- Holds the pin of a chain sheave at the top of a forklift's moving mast.
- Datum: rear face of the mast rail, and underside of the head plate. Both may carry the part.
- Pin: 34.9 mm spigot, axis 35 mm behind the rail and 90 mm below the plate. It stands out to one side only.
- Sheave: its middle is 28 mm from the face of this part.
- Load: two chain strands of 11 kN each, both pulling down.
- Room: 105 mm behind the rail, where a fixed brace passes.
- The load comes on with every lift; indoors.
- 400 a year.

The sheave hangs beside its support, so the 22 kN load bends the arm sideways as well as pulling it down. Thickness counts most.

I take 25 mm S355. From the sheave's middle to the middle of the plate is 40.5 mm, which makes 0.89 kN m. Just above the pin the arm is 81 mm deep. Bending gives 106 MPa there and the pull another 11, even if the rail's weld took no share.

The arm is 90 mm deep under the head plate, 15 mm clear of the brace, and runs 165 mm down the rail, so that both edges give long welds. The lower rear corner is cut off at a slant and rounded to R25.

A laser cuts the flat outline and a 32 mm hole. The hole is then bored to 35 H9, because the spigot has only 0.1 mm of play and a laser can't hold that through 25 mm of steel. The piece has no bends and fits left and right.

CAD program (CadQuery, mm):

```python
"""Sheave arm, sketched with x forward and y up. The rail's rear face is at x = -125, and the head plate's underside at y = 1995."""

import cadquery as cq

MAST_H = 2020
RAIL_BACK = -125
HEAD_T = 25
HEAD_Z = MAST_H - HEAD_T
SHEAVE_Y = -160
SHEAVE_Z = 1905
SHEAVE_ARM_T = 25
SHEAVE_PIN_D = 35

result = (
    cq.Workplane("XY")
    .polyline([(RAIL_BACK, HEAD_Z), (-215, HEAD_Z), (-200, SHEAVE_Z - 35), (RAIL_BACK, SHEAVE_Z - 75)])
    .close()
    .moveTo(SHEAVE_Y, SHEAVE_Z)
    .circle(SHEAVE_PIN_D / 2)
    .extrude(SHEAVE_ARM_T)
    .edges(cq.selectors.NearestToPointSelector((-200, SHEAVE_Z - 35, SHEAVE_ARM_T / 2)))
    .fillet(25)
)
```
